A sewer crawler has a two-pole contact pad on top for an extra lamp, and this cap keeps it dry when no lamp is fitted. From the pad's centre, on a flat aluminium face 53 mm wide: the pad is 16 mm across and its pins stand 3 mm up. An O-ring of 1.5 mm cord lies round it in the face, in a groove from 20.4 to 24.4 mm across. Two M3 threads, good for 6 mm of screw, are 16 mm to each side and 12 mm to the rear. The cap meets 10 m of water and knocks from the pipe's crown, and crews change it for the lamp on site. 150 a year.

This is a lid over live contacts that will be knocked and taken off often. Black acetal insulates, does not corrode and is tough, and it turns cleanly from bar at this volume.

A recess 18 mm across and 4 mm deep clears the pad by 1 mm all round and the pins by 1 mm. Outside it the underside is flat and presses on the O-ring, so the cap needs no groove of its own. 6 mm of plastic stays above the contacts.

The screws lie 20 mm from the centre. Their 6.5 mm counterbores reach out to 23.25 mm, so a diameter of 50 leaves 1.75 mm of rim and still fits the face. The cap is 10 mm high. With the heads sunk 4 mm, an M3 x 12 screw has 6 mm in the cap and 6 mm in the thread, and its head stays 1 mm below the top, out of reach of the pipe. The top edge has a 0.6 mm chamfer.

The model, in OpenSCAD:

```openscad
// Lamp port cap.

$fn = 96;

CLEAR = 3.4;      // M3
HEAD_BORE = 6.5;  // M3
CAP_D = 50;
CAP_H = 10;
CAP_SCREWS = [[-16, 12], [16, 12]];
CONTACT_ROOM = 18;
CONTACT_H = 4;
eps = 0.01;

// A hole whose mouth lies at the origin and faces up.
module counterbored(depth, through) {
    translate([0, 0, -depth])
        cylinder(d = HEAD_BORE, h = depth + eps);
    translate([0, 0, -through - eps])
        cylinder(d = CLEAR, h = through + 2 * eps);
}

CAP_PROFILE = [
    [0, CAP_H], [CAP_D / 2 - 0.6, CAP_H], [CAP_D / 2, CAP_H - 0.6], [CAP_D / 2, 0],
    [CONTACT_ROOM / 2, 0], [CONTACT_ROOM / 2, CONTACT_H], [0, CONTACT_H]  // recess
];

module cap() {
    difference() {
        rotate_extrude()
            polygon(CAP_PROFILE);
        for (p = CAP_SCREWS)
            translate([p[0], p[1], CAP_H])
                counterbored(4, CAP_H);
    }
}

cap();
```
